This part is the lid of an air duct in a drone's belly. A power converter and a lamp driver sit on top and lose 40 W together. Datum: the middle of its underside; y rearward, depths below.

- It covers the duct from y -50 to 50; up to 43 mm wide.
- Converter screws, M3: ±18.5, at y 3 and 45, into 7.4 mm bosses. Driver screws, 2.2 mm: ±14.5, -47.5 and ±19, -8, into 4.6 mm bosses. All bosses reach the underside.
- A cross wall closes the duct at y -50 to -48.8 and reaches the underside. Cross ribs behind it stand up to 11.5 mm below; a fan at y 24 blows up from 11.8 mm below.
- A 6.5 mm cable for 340 V enters at the front at x 5, axis 14.5 mm down, and sinks to x 0, 16 mm down. From there it bends up at 20 mm radius and passes through the lid at 0, 3.
- Air to 50 °C; underside to stay below 85 °C.
- Light; damp air. 2,000 a year.

A long duct with air blown along it suits straight fins, so I extrude the section in 6063 and cut it to 100 mm.

Twelve fins of 1 mm at 2.5 mm pitch span 28.5 mm, which just passes between the converter's bosses. They hang 11 mm deep, 0.5 mm above the ribs and 0.8 mm above the fan. Their sides give about 0.021 m². I estimate 1.1 W/K, so 40 W is a rise of 36 K, or 86 °C on a 50 °C day. That is 1 K over the limit and has to be tested. So I ask the designer of the flight controller, which sets the lamps' light, to dim them on such a day until the loss is 38 W, a rise of 34.5 K, unless the test shows better.

The base is 2 mm thick and flat on top, for paste and pad. The fins are milled away over the front 12 mm, where two driver bosses would foul the outer ones and the duct's end wall all of them. A slot 9.5 mm wide through the middle fins lets the cable bend upward, and an 8 mm hole in the base lets it out. The 340 V cable would pass a sharp lower edge with only 0.3 mm to spare, and shaking could cut its sheath there. So both edges of the hole are rounded to 0.5 mm, which leaves 0.4 mm, and the slot is deburred. Black anodising guards against damp.

CAD program (build123d, mm):

```python
"""Cooler. Its origin is the middle of the underside. The y values among the constants count from 18 mm ahead of that; COOLER_Y takes them back."""

import math
from build123d import *

DRAFT = 1
CLEAR = 2.5
M3_CLEAR = 3.4
TAIL_UP_Y = 21
BULKHEAD_Y = -32  # front face of the wall that closes the duct at the front
COOLER_W, COOLER_L, COOLER_T = 43, 100, 2  # width, length and thickness of the base
COOLER_FINS, COOLER_FIN, COOLER_PITCH, COOLER_DEEP = 12, 1, 2.5, 11
COOLER_BARE, COOLER_SLOT, COOLER_HOLE = 12, (9.525, 8, 24), 8  # length without fins at the front; the cable's slot in the fins: width, y of the centres of its round ends; the cable's hole in the base
COOLER_ROUND = 0.5  # on both edges of the cable's hole, to spare its sheath
COOLER_Y = BULKHEAD_Y + COOLER_L / 2
COOLER_SPAN = (COOLER_FINS - 1) * COOLER_PITCH + COOLER_FIN
BRICK_Y = 42
BRICK_SCREWS = (37, 42)
DRIVER_FRONT_SCREW = (14.5, -29.5)
DRIVER_REAR_SCREW = (19, 10)


def grid(spacing, y=0):
    return [(i * spacing[0] / 2, y + j * spacing[1] / 2) for i in (-1, 1) for j in (-1, 1)]


def both_sides(right):
    return [*right, *[(-x, y) for x, y in right[::-1]]]


def lean(rise, degrees):
    return rise * math.tan(math.radians(degrees))


BRICK_SPOTS, DRIVER_SPOTS = grid(BRICK_SCREWS, BRICK_Y), both_sides([DRIVER_FRONT_SCREW, DRIVER_REAR_SCREW])
COOLER_HOLES = [(M3_CLEAR, BRICK_SPOTS), (CLEAR, DRIVER_SPOTS), (COOLER_HOLE, [(0, TAIL_UP_Y)])]


def post(d, tip, root, draft=DRAFT, mode=Mode.ADD):
    """A round boss or core pin from height root to height tip, d across at its tip."""
    radii = (d / 2 + lean(abs(tip - root), draft), d / 2)
    with Locations((0, 0, (tip + root) / 2)):
        if draft:
            Cone(*radii[:: 1 if tip > root else -1], abs(tip - root), mode=mode)
        else:
            Cylinder(d / 2, abs(tip - root), mode=mode)


def turned(*profile):
    """A section in the XZ plane."""
    with BuildSketch(Plane.XZ) as section:
        Polygon(*profile, align=None)
    return section.sketch


def cooler_profile():
    """The extruded section across x; the base lies on z = 0 and the fins hang below."""
    points = [(COOLER_W / 2, 0), (COOLER_W / 2, COOLER_T), (-COOLER_W / 2, COOLER_T), (-COOLER_W / 2, 0)]
    for x in (k * COOLER_PITCH - COOLER_SPAN / 2 for k in range(COOLER_FINS)):
        points += [(x, 0), (x, -COOLER_DEEP), (x + COOLER_FIN, -COOLER_DEEP), (x + COOLER_FIN, 0)]
    return points


wide, start, end = COOLER_SLOT
with BuildPart() as cooler:
    extrude(turned(*cooler_profile()), COOLER_L / 2, both=True)
    with Locations((0, COOLER_BARE - COOLER_L / 2, 0)):
        Box(COOLER_W, COOLER_L, COOLER_DEEP, align=(Align.CENTER, Align.MAX, Align.MAX), mode=Mode.SUBTRACT)
    with BuildSketch():
        with Locations((0, (start + end) / 2 - COOLER_Y)):
            SlotCenterToCenter(end - start, wide, rotation=90)
    extrude(amount=-COOLER_DEEP, mode=Mode.SUBTRACT)  # the slot is deburred
    for d, spots in COOLER_HOLES:
        with Locations(*[(x, y - COOLER_Y) for x, y in spots]):
            post(d, COOLER_T, 0, 0, Mode.SUBTRACT)
    fillet(cooler.edges().filter_by(GeomType.CIRCLE).filter_by(lambda e: abs(e.radius - COOLER_HOLE / 2) < 0.01), COOLER_ROUND)

result = cooler.part
```
